The upper front door of a laboratory microplate reader folds down to level about a hinge at its lower edge. A steel stay swings with it at each side. This part rubs on one stay, so that the door stays where it is left.

- Stay: 3 mm thick, a ring of radii 16.5 and 23.5 mm about the hinge axis.
- Mounting face: the flat back of the front moulding, 14 mm behind the axis. The stay comes through it in a slot 4 mm wide, from 7 to 21 mm above the axis.
- With the door open, a hook on the stay rests directly on that back, up to 24.2 mm above the axis.
- The part goes on from above, after the door is hung.
- Both brakes together must hold the door's weight, 80 N mm, yet give way to the latch spring, 2.77 N x 138 mm = 380 N mm.
- 15 to 30 °C, near surfaces wiped with 70% ethanol.
- 2,000 a year.

The brake has to rub steadily on a 3 mm stay and leave the hook's landing free. I cut it from 3 mm EPDM sheet, which bears ethanol. The outline is flat, so a steel-rule die makes it in one stroke, and it is bonded to the moulding.

It is a fork, 14 x 22 mm. The open end points down, so it slides over the stay of a door already hung. Its slot is 4.5 mm wide, and only two round nubs touch the stay. They stand 2.2 mm apart, so each is squeezed by 0.4 mm. They sit 15.5 mm above the hinge axis, where the ring passes between them.

I aim at about 300 N mm for the pair, between the door's 80 and the latch's 380. That is 300 / 2 / 22 mm = 6.8 N of friction on each stay, still to be tested.

The slot runs up to 26 mm above the axis, 1.8 mm past the hook. A 5 mm bridge above it joins the two arms.

The part in OpenSCAD (millimetres):

```openscad
// Stay brake. A rubber fork with two nubs that rub on the stay.

$fn = 96;

STAY_T = 3;
BRAKE_YS = [9, 31];
BRAKE_W = 14;
BRAKE_T = 3;
// the brakes hold the door's weight, and give way to the latch's spring
NUB_Y = 15.5;
NUB_D = 6;
NUB_GRIP = 0.4;

low = BRAKE_YS[0];
high = BRAKE_YS[1];

// A rectangle centred on x, from ys[0] to ys[1], with corner radius r.
module oblong(width, ys, r) {
    offset(r) offset(delta = -r)
        translate([-width / 2, ys[0]])
            square([width, ys[1] - ys[0]]);
}

module fork() {
    difference() {
        oblong(BRAKE_W, BRAKE_YS, 1);
        oblong(STAY_T + 1.5, [low - 2, high - 5], 1);
    }
}

module nubs() {
    intersection() {
        for (side = [-1, 1])
            translate([side * (STAY_T + NUB_D - 2 * NUB_GRIP) / 2, NUB_Y])
                circle(d = NUB_D);
        square([BRAKE_W, 2 * high], center = true);
    }
}

linear_extrude(BRAKE_T)
    union() {
        fork();
        nubs();
    }
```
